This shaft carries one driven wheel of a robotic mower and turns it from a gearbox. All positions run outward along the axle from the inner face of the gearbox flange.

- Gear carrier: hub from −6 to 6.8, bore 12.05 mm with two flats 9.05 mm apart.
- Two 6001 ball bearings (12 × 28 × 8), at 9 to 17 and 22 to 30, with a loose spacer between them. They go on from the gearbox end and must stay put axially.
- Rotary seal 15 × 26 × 7, at 32 to 39.
- Wheel hub from 40 to 60, bore 12.1 mm with two flats 9.1 mm apart, drawn on by an M5 screw.
- 6 N m at worst, both ways; 45 N of wheel load at 42.
- Wet grass and grit outside the seal.
- 200,000 a year.

Everything goes on from one end or the other, so the shaft has a single large diameter in the middle: a 15 mm collar from 30 to 40. Its inner face stops the bearings, its surface runs in the seal, and its outer face stops the wheel. The last millimetre tapers to 14 mm, to lead the seal's lips on. Alone that is too little: a 15 mm shaft should start at 13 mm or less, as the free lip is itself about 14 mm wide and can catch on the edge. A taper from 13 mm at 30° would be 1.7 mm long and reach under the seal, so I have the seal fitted over a round-nosed sleeve, 12.1 mm inside and 14.5 mm outside, that butts against the collar. The lips leave it at 14.5 mm and land halfway up the taper, clear of its edge. A circlip groove just inside the first bearing, 11.5 mm in diameter, holds the stack.

Both ends are 12 mm with flats 9 mm apart. The outer end is weakest, as it also has the M5 thread; taken as a 9 mm round with a 5 mm hole, it sees 46 MPa at 6 N m.

Grit and water call for a hard stainless steel, so I take 420. It is turned from bar, the flats are milled, and after hardening the bearing seats and the collar are ground in one set-up, so that they run true to each other. The inner rings turn under a load that stands still and would creep if loose, so their seats are ground to 12 j5, a light press fit.

Where the seat meets the collar a grinding wheel can't make a sharp corner but leaves a radius, and the bearing's own corner clears only 0.3 mm. So the wheel runs out into a relief groove there, from 28 to 30 and 0.2 mm deep. The groove's own 0.4 mm radius at the collar rises only 0.2 mm above the seat, which the bearing clears. The outer bearing keeps 6 mm of ground seat, and the 11.6 mm core under the groove sees 20 MPa at 6 N m, less than half of the outer end's 46 MPa.

The part in CadQuery (millimetres):

```python
"""Wheel shaft."""

import math
import cadquery as cq

WHEEL_IN = 133
HUB_Z = (18, 38)
DRIVE_Y = 111
SHAFT_D, SHAFT_FLATS, SHAFT_START, INNER_FLATS = 12, 9, -5.8, 6.8
BEARING = (12, 28, 8)
BEARING_AT = (9, 22)
LIP_SEAL = (15, 26, 7)  # it runs on the shaft's collar


def tan(degrees):
    return math.tan(math.radians(degrees))


SHOULDER_AT = BEARING_AT[1] + BEARING[2]
WHEEL_AT = WHEEL_IN - DRIVE_Y
SHAFT_END, OUTER_FLATS = WHEEL_AT + HUB_Z[1] - 0.2, WHEEL_AT + HUB_Z[0]
CLIP_GROOVE = (11.5, 1.1)  # DIN 471, 12 x 1
CLIP_AT, COLLAR_LEAD = BEARING_AT[0] - CLIP_GROOVE[1], (0.5, 1)  # the seal's lips ride up this lead-in, off a fitting sleeve
SHAFT_CHAMFER, SHAFT_TAP, SHAFT_DRILL = 0.8, 13, 17
RELIEF = (0.2, 2, 0.4)  # DIN 509 - E 0.4 x 0.2, where the grinding wheel runs out at the collar: depth, length, radius


def make_wheel_shaft():
    r, c, collar, (rise, run) = SHAFT_D / 2, SHAFT_CHAMFER, LIP_SEAL[0] / 2, COLLAR_LEAD
    groove = [(r, CLIP_AT), (CLIP_GROOVE[0] / 2, CLIP_AT), (CLIP_GROOVE[0] / 2, BEARING_AT[0]), (r, BEARING_AT[0])]
    deep, long, bend = RELIEF
    relief = [(r, SHOULDER_AT - long), (r - deep, SHOULDER_AT - long + deep / tan(15)), (r - deep, SHOULDER_AT)]
    shoulders = [*relief, (collar, SHOULDER_AT), (collar, OUTER_FLATS - run), (collar - rise, OUTER_FLATS), (r, OUTER_FLATS)]
    tapped = [(2.5, SHAFT_END), (2.5, SHAFT_END - SHAFT_TAP), (2.1, SHAFT_END - SHAFT_TAP), (2.1, SHAFT_END - SHAFT_DRILL), (0, SHAFT_END - SHAFT_DRILL - 2.1 * tan(20))]  # M5
    shaft = (
        cq.Workplane("XZ")
        .polyline([(0, SHAFT_START), (r - c, SHAFT_START), (r, SHAFT_START + c), *groove, *shoulders, (r, SHAFT_END - c), (r - c, SHAFT_END), *tapped])
        .close()
        .revolve(360, (0, 0), (0, 1))
        .edges("%CIRCLE")
        .filter(lambda e: abs(e.Center().z - SHOULDER_AT) < 1e-3 and abs(e.radius() - (r - deep)) < 1e-3)
        .fillet(bend)
    )
    for z0, z1 in ((SHAFT_START - 1, INNER_FLATS), (OUTER_FLATS, SHAFT_END + 1)):
        flats = (
            cq.Workplane("XY", origin=(0, 0, z0))
            .rarray(1, SHAFT_FLATS + SHAFT_D, 1, 2)
            .rect(SHAFT_D, SHAFT_D)
            .extrude(z1 - z0)
        )
        shaft = shaft.cut(flats)
    return shaft


result = make_wheel_shaft()
```
